This pin joins a hand lever to the forked end of a latch link on a folding drone arm.

- The link's end is 22 mm wide. It has two cheeks, each 4.65 mm thick, with a slot of 12.7 mm between them and 6.00 mm holes through both.
- The lever in the slot is 12 mm thick and also has a 6.00 mm hole.
- In flight the lever presses on the pin with up to 5.3 kN; the cheeks hold it.
- The lever swings through 37 degrees each time the arm is locked or freed.
- The pin must not work loose under vibration, yet come out with simple tools when a lever is changed.
- Rain, washing and fertiliser reach it.

Yearly need: 1,600.

The pin is sheared at both faces of the lever. At 5.96 mm diameter, each section takes 2,650 N / 27.9 mm² = 95 MPa. Bending is worse: 2,650 N × 5.7 mm / 20.8 mm³ gives over 700 MPa by the usual sum. The close-fitting lever eases this, but the steel must be hardened, and a pull test must prove it. Stainless 420 can be hardened and resists rain without a coating that the lever would rub off; fertiliser must be washed off, or it can pit the steel. It is passivated.

The piece is turned from bar in one clamping. A 10 mm head, 2.5 mm thick, stops it on one side. On the other, a groove 5 mm in diameter and 0.75 mm wide takes a standard snap-on clip, which a screwdriver removes.

The grip from head to groove is 22.1 mm, so the pin keeps 0.1 mm of play and never squeezes the cheeks onto the lever. The groove lies outside the cheek, where the pin carries no load. A 0.4 mm chamfer at the tip helps it through the three holes.

CAD program (OpenSCAD, mm):

```openscad
// Lever pin.

$fn = 96;

link_end_w = 22;
latch_pin_d = 6;
latch_pin_head = [10, 2.5];    // diameter, thickness
clip_groove = [5, 0.75];       // diameter, width
lever_pin_grip = link_end_w + 0.1;

module latch_pin(grip, head = latch_pin_head) {
    r = latch_pin_d / 2 - 0.02;
    head_r = head[0] / 2;
    t = head[1];
    groove_r = clip_groove[0] / 2;
    w = clip_groove[1];
    tip = -grip - w - 2;

    rotate_extrude()
        polygon([
            [0, tip],
            [r - 0.4, tip],
            [r, tip + 0.4],
            [r, -grip - w],
            [groove_r, -grip - w],
            [groove_r, -grip],
            [r, -grip],
            [r, 0],
            [head_r, 0],
            [head_r, t - 0.6],
            [head_r - 0.6, t],
            [0, t]
        ]);
}

latch_pin(lever_pin_grip);
```
